A small camera head tilts through 70° between two cheeks, and on one side it needs a pivot that a learner can fit from outside with a hand key. Taking the cheek's inner face as datum, the cheek has an M3 thread 2.5 mm long ending there, and outside it lies a washer, 1.5 mm thick in the middle, with a 3.2 mm hole and a 5.5 mm raised boss. The head's bronze bush, bored 2.5 mm, starts 0.5 mm inside the datum and is 2.4 mm long, with a servo case 4.3 mm inside the datum; when the tilt drive stalls against its stop the bush pushes sideways with 12 N, and 500 pivots are used a year.

One turned piece does three jobs: it clamps the washer, screws into the cheek and carries the head. I make it in 303 stainless, which machines freely, needs no plating on the journal and runs well in bronze.

The journal has to pass through the M3 thread, so it is 2.42 mm in diameter. That is also 0.08 mm under the bush's bore. It is 2.8 mm long and lies 2.3 mm deep in the bush, well short of the servo.

The M3 shank is 4 mm long, through washer and cheek, and ends level with the cheek's inner face, so its shoulder can't rub on the bush. The head rocking on the journal could work so short a plain thread loose, so I order the pin with a nylon patch on the 2.5 mm of thread that lies in the cheek. The first turn, 0.5 mm, stays bare so that the pin starts by hand, which leaves 2 mm for the patch; from there the learner's key turns against its drag. The journal is kept free of nylon.

The 12 N acts about 1.65 mm from the cheek. That is 20 N mm on the 2.42 mm journal, or 14 MPa.

The head is 4 mm across, within the washer's boss, and 1.5 mm high, with a 2 mm hexagon socket. Journal and thread are turned in one chucking, so they run true to each other.

The model, in build123d:

```python
"""Tilt pin. z = 0 is the underside of its head, 4 mm outside the cheek's inner face, and z points outward."""

import math
from build123d import *

UP = (Align.CENTER, Align.CENTER, Align.MIN)
DOWN = (Align.CENTER, Align.CENTER, Align.MAX)
LEAD_IN = 0.3
DRILL_POINT = math.tan(math.radians(20))  # of a 140 degree drill, for each mm of radius
CHEEK_T = 3
WASHER_H = 1.5
WASHER_SINK = 0.5
TILT_PIN_HEAD, TILT_PIN_KEY, TILT_PIN_KEY_DEEP = (4, 1.5), 2, 1
TILT_PIN_SHANK, TILT_PIN_TIP = WASHER_H + CHEEK_T - WASHER_SINK, (2.42, 2.8)
TILT_PIN_LEAD = (3 - TILT_PIN_TIP[0]) / 2

with BuildPart() as pin:
    Cylinder(TILT_PIN_HEAD[0] / 2, TILT_PIN_HEAD[1], align=UP)
    chamfer(pin.faces().sort_by(Axis.Z)[-1].edges(), LEAD_IN)
    Cylinder(3 / 2, TILT_PIN_SHANK, align=DOWN)  # M3, locked by a nylon patch on the thread, which is not drawn
    chamfer(pin.faces().sort_by(Axis.Z)[0].edges(), TILT_PIN_LEAD)
    with Locations((0, 0, -TILT_PIN_SHANK)):
        Cylinder(TILT_PIN_TIP[0] / 2, TILT_PIN_TIP[1], align=DOWN)
    chamfer(pin.faces().sort_by(Axis.Z)[0].edges(), LEAD_IN)
    with BuildSketch(Plane.XY.offset(TILT_PIN_HEAD[1])):
        RegularPolygon(TILT_PIN_KEY / 2, 6, major_radius=False)
    extrude(amount=-TILT_PIN_KEY_DEEP, mode=Mode.SUBTRACT)
    with Locations((0, 0, TILT_PIN_HEAD[1] - TILT_PIN_KEY_DEEP)):
        Cone(0, TILT_PIN_KEY / 2, DRILL_POINT * TILT_PIN_KEY / 2, align=DOWN, mode=Mode.SUBTRACT)

result = pin.part
```
